- Spacer between the two flat steel plates of a small robot's chassis.
- Taking the lower plate's upper face as zero, the upper plate's underside is at 83.65 mm.
- Both plates have 6.6 mm holes on the post's axis. M6 × 16 screws enter from outside, through 6.35 mm of plate below and 4.76 mm above.
- Vertical load: up to 300 N on one post, plus the screws' clamping force of about 8 kN.
- Dry indoor use.
- 9,000 a year, six to a robot.

Clamping governs, not weight: 300 N on about 170 mm² is under 2 MPa. The end ring between the 14.9 mm face and the plate's 6.6 mm hole has 140 mm², so 8 kN presses on it with 57 MPa, which mild steel plate takes.

With 9,000 a year, the piece should need little cutting. I use 15.875 mm bright bar, whose outside stays as delivered. The lathe only faces it to 83.65 mm, chamfers it, and drills and taps both ends. Free-cutting steel suits the tapping, and zinc plating protects it.

The screws enter 9.7 mm at the bottom and 11.2 mm at the top. A full thread of 14 mm, in an 18 mm hole, keeps them from bottoming. Both ends are alike, so the post cannot be fitted upside down.

CAD program (CadQuery, mm):

```python
"""Chassis post."""

import cadquery as cq

BOTTOM_Z = 100
BOTTOM_T = 6.35
TOP_Z = 190
BOTTOM_FACE = BOTTOM_Z + BOTTOM_T
POST_D = 15.875


def tapped_ends(thread):
    """Core drill, depth of the thread and depth of the hole in a pillar's end."""
    return {6: (5, 14, 18), 8: (6.8, 20, 25)}[thread]


d = POST_D
length = TOP_Z - BOTTOM_FACE
thread = 6

core, full, deep = tapped_ends(thread)
bore = (
    cq.Workplane("XZ")
    .polyline([
        (0, 0),
        (0, deep + 0.3 * core),
        (core / 2, deep),
        (core / 2, full),
        (thread / 2, full),
        (thread / 2, 0),
    ])
    .close()
    .revolve(360, (0, 0, 0), (0, 1, 0))
)
far_bore = bore.mirror("XY").translate((0, 0, length))

result = (
    cq.Workplane("XY")
    .circle(d / 2)
    .extrude(length)
    .faces("<Z or >Z")
    .edges()
    .chamfer(0.5)
    .cut(bore)
    .cut(far_bore)
)
```
